- Shelf for a robot's power electronics above its battery; it must lift straight out. 20 a year.
- Datum: centre of the top face; x across, y along.
- Tub walls 210 mm apart inside. M5 screws enter at y ±135, 34 mm down. Nuts, 7 mm across, stick 13 mm inward at y -90, 0 and 90, 13 mm down.
- Battery rods at (±95, ±110) reach to 3.5 mm below the datum. They hold two bars, 204 mm long across the tub and 25 mm wide, 10.5 to 16.5 mm down.
- Units, each with M4 threads at its +x+y and -x-y corners, 7 mm in: contactors 48 x 56 at (-66, -22) and (-66, 42); fuse 18 x 44 (-32, 28); busbar 30 x 64 (-66, 112); converter 56 x 70 (20, -110); relay 45 x 80 (-66, -102); sensor 36 x 40 (28, -34).
- Boards 110 x 76 at (33, 30) and (33, 110): M3 at the corners, 4.5 mm in, undersides 8 mm up.
- About 1.5 kg in all, shocks of 3 g.

A 2 mm sheet of 5052, 300 mm long, folded down 43 mm along both sides, makes the shelf and its fixings in one piece. Its underside clears the battery rods by 1.5 mm, so a thicker sheet would soon touch.

The deck is 209.5 ±0.3 mm wide over the flanges, between walls 210 mm apart. A full 210 mm would leave no gap, and it could jam on its way out; this width leaves at least 0.2 mm in all. The screws then draw the walls in to the flanges, and the battery's bars keep at least 0.6 mm a side.

The wall nuts lie in the path of the flanges. Three notches a side, 14 mm wide and reaching 16 mm in from the wall, run the flange's full height, so the deck passes the nuts straight up. They cut the flanges into tabs; the end tabs hold M5 clinch nuts for the wall screws.

At the middle notches only 178 mm of flat sheet, less 11 mm of holes, carries the load. The deck's own 0.44 kg brings the load at 3 g to 57 N. Spread over the 270 mm between screws, the moment is 1.9 Nm on 111 mm³, or 17 MPa.

Units are screwed from below through 4.5 mm holes. The boards stand on clinched 10 mm standoffs, flush with the underside. The blank is laser-cut, brushed at the edges, folded and anodised.

The model, in CadQuery:

```python
"""Deck, drawn where it stands in the robot: the brief's datum is at (0, 350, 290)."""

import cadquery as cq

WHEELBASE = 700  # the rear axle repeats the front one
HULL_MID = WHEELBASE / 2
TUB_HALF = 108
TUB_T = 3
TUB_IN = TUB_HALF - TUB_T
SHEET, SHEET_R = 2, 3
SEAM_PITCH = 90
SEAM_Y = [HULL_MID + SEAM_PITCH * k for k in range(-3, 4)]
DECK_Z, DECK_L, DECK_FLANGE, DECK_SCREW_Z, DECK_SCREW_Y = 290, 300, 43, 256, (215, 485)
DECK_HALF = TUB_IN - 0.25  # 209.5 ±0.3 over the flanges, so that the deck lifts out between the tub's walls
DECK_UNITS = {  # size and places on the deck
    "Contactor": ((48, 56), [(-66, 328), (-66, 392)]),
    "Converter fuse": ((18, 44), [(-32, 378)]),
    "Minus bar": ((30, 64), [(-66, 462)]),
    "Converter": ((56, 70), [(20, 240)]),
    "Safety relay": ((45, 80), [(-66, 248)]),
    "Inertial unit": ((36, 40), [(28, 316)]),
}
BOARD_INSET = 4.5
POWER_BOARD = ((110, 76), [(33, 380), (33, 460)])
CLEAR = {3: 3.4, 4: 4.5, 5: 5.5, 6: 6.6, 8: 9, 10: 11, 12: 13}
CLINCH = {3: 4.2, 4: 5.4, 5: 6.4}  # holes for self-clinching nuts and standoffs
RIVET_NUT = {4: (6, 14, 9), 5: (7, 16, 11)}  # closed-end rivet nuts: hole, length and head


def channel_block(half, height, r):
    """A block standing on the flanges' edges, with its two long upper edges rounded."""
    return (
        cq.Workplane("XY", origin=(0, HULL_MID, DECK_Z - DECK_FLANGE))
        .box(2 * half, DECK_L, height, centered=(True, True, False))
        .edges("|Y and >Z")
        .fillet(r)
    )


def unit_feet(size):
    x, y = size
    return [(x / 2 - 7, y / 2 - 7), (7 - x / 2, 7 - y / 2)]


def board_holes(size):
    x, y = size
    return [(i * (x / 2 - BOARD_INSET), j * (y / 2 - BOARD_INSET)) for i in (1, -1) for j in (1, -1)]


def on_plan(places, points):
    return [(px + x, py + y) for px, py in places for x, y in points]


UNIT_SCREWS = [at for size, places in DECK_UNITS.values() for at in on_plan(places, unit_feet(size))]
DECK_SCREWS = [(y, DECK_SCREW_Z) for y in DECK_SCREW_Y]
POWER_STANDOFFS = on_plan(POWER_BOARD[1], board_holes(POWER_BOARD[0]))

deck = channel_block(DECK_HALF, DECK_FLANGE, SHEET_R + SHEET).cut(
    channel_block(DECK_HALF - SHEET, DECK_FLANGE - SHEET, SHEET_R)
)

# passes the tub's rivet nuts
notches = (
    cq.Workplane("XY", origin=(0, 0, DECK_Z))
    .pushPoints([(x, y) for x in (TUB_IN, -TUB_IN) for y in SEAM_Y])
    .box(2 * RIVET_NUT[5][1], 14, 4 * DECK_FLANGE)
)
deck = deck.cut(notches)

top = cq.Workplane("XY", origin=(0, 0, DECK_Z))
side = cq.Workplane("YZ", origin=(DECK_HALF, 0, 0))
deck = deck.copyWorkplane(top).pushPoints(UNIT_SCREWS).hole(CLEAR[4])
deck = deck.copyWorkplane(top).pushPoints(POWER_STANDOFFS).hole(CLINCH[3])
deck = deck.copyWorkplane(side).pushPoints(DECK_SCREWS).hole(CLINCH[5])  # through both flanges

result = deck
```
